- Job: spread the tipping load of a palletizing robot over a concrete floor. Datum: the robot's turning axis.
- Load: 25 kN m tipping in any direction, 7.8 kN m of twist, 1,100 kg of robot. The concrete allows 10 kN of pull per fixing.
- The robot's foot is 764 mm square. Eight M20 screws reach 24 mm below it, at (±352, ±274) and (±274, ±352).
- The foot has two 16 mm locating holes, at (313, 313) and (-313, -313). Their distance scatters by ±0.36 mm.
- Two M16 jacking screws push down at (313, -313) and (-313, 313).
- Room: 1.6 m square. A crane lays the piece, with M20 eyebolts.
- Indoors, dusty. 200 a year.

The pull per fixing sets the size. Twelve M20 anchors stand round a 1,430 mm square, with rows 1,144 apart. Three of them share 25 / 1.144 = 21.9 kN, so each sees 7.3 kN.

The plate is S235, 25 mm thick, laser-cut, then drilled, tapped and reamed. That thickness gives the M20 screws 24 mm of thread. From the foot's edge to the anchors is 190 mm, and bending there is 21,900 x 190 / (956 x 25² / 6) = 42 MPa.

Two round dowels couldn't take the scatter of ±0.36. One hole is therefore reamed 16 for a round dowel. The other is reamed 20, 19 deep, for the thicker shank of a diamond dowel, and a 10 mm hole below it lets that dowel be driven out. The places under the jacking screws stay solid. Four more M20 threads take the eyebolts. The corners are rounded to 170.

CAD program (FreeCAD, mm):

```python
"""Floor plate."""

import FreeCAD as App
import Part
from FreeCAD import Vector
import math

CLEARANCE = {20: 22}

PLATE, PLATE_THICK, PLATE_CORNER = 1430, 25, 170
ANCHOR_SPOTS = [(a * 572, b * 478) for a in (-1, 1) for b in (-1, 0, 1)] + [(b * 478, a * 572) for a in (-1, 1) for b in (-1, 0, 1)]
LIFTING_SPOTS = [(a * 337, b * 590) for a in (-1, 1) for b in (-1, 1)]
FOOT_SPOTS = [(a * p, b * q) for a in (-1, 1) for b in (-1, 1) for p, q in ((352, 274), (274, 352))]
DOWEL_SPOTS = [(313, 313), (-313, -313)]        # the diamond dowel, then the round one


def holes(spots, diameter, depth):
    """Cylinders from just above the plate down to depth below its top."""
    return [Part.makeCylinder(diameter / 2, depth + 0.5, Vector(x, y, PLATE_THICK - depth)) for x, y in spots]


plate = Part.makeBox(PLATE, PLATE, PLATE_THICK, Vector(-PLATE / 2, -PLATE / 2, 0))
plate = plate.makeFillet(PLATE_CORNER, [e for e in plate.Edges if e.BoundBox.ZLength > PLATE_THICK / 2])

cuts = holes(FOOT_SPOTS + LIFTING_SPOTS, 20, PLATE_THICK + 1)
cuts += holes(ANCHOR_SPOTS, CLEARANCE[20], PLATE_THICK + 1)
cuts += holes(DOWEL_SPOTS[1:], 16, PLATE_THICK + 2)
plate = plate.cut(cuts)

# The diamond dowel's seat ends in the drill's point, with a smaller hole through it
x, y = DOWEL_SPOTS[0]
point = 10 / math.tan(math.radians(118 / 2))
profile = Part.makePolygon([
    Vector(0, 0, PLATE_THICK + 0.5),
    Vector(10, 0, PLATE_THICK + 0.5),
    Vector(10, 0, PLATE_THICK - 19),
    Vector(5, 0, PLATE_THICK - 19 - point / 2),
    Vector(5, 0, -2),
    Vector(0, 0, -2),
    Vector(0, 0, PLATE_THICK + 0.5),
])
diamond_seat = Part.Face(profile).revolve(Vector(0, 0, 0), Vector(0, 0, 1), 360)
plate = plate.cut(diamond_seat.translated(Vector(x, y, 0)))

result = plate
Part.show(result)
```
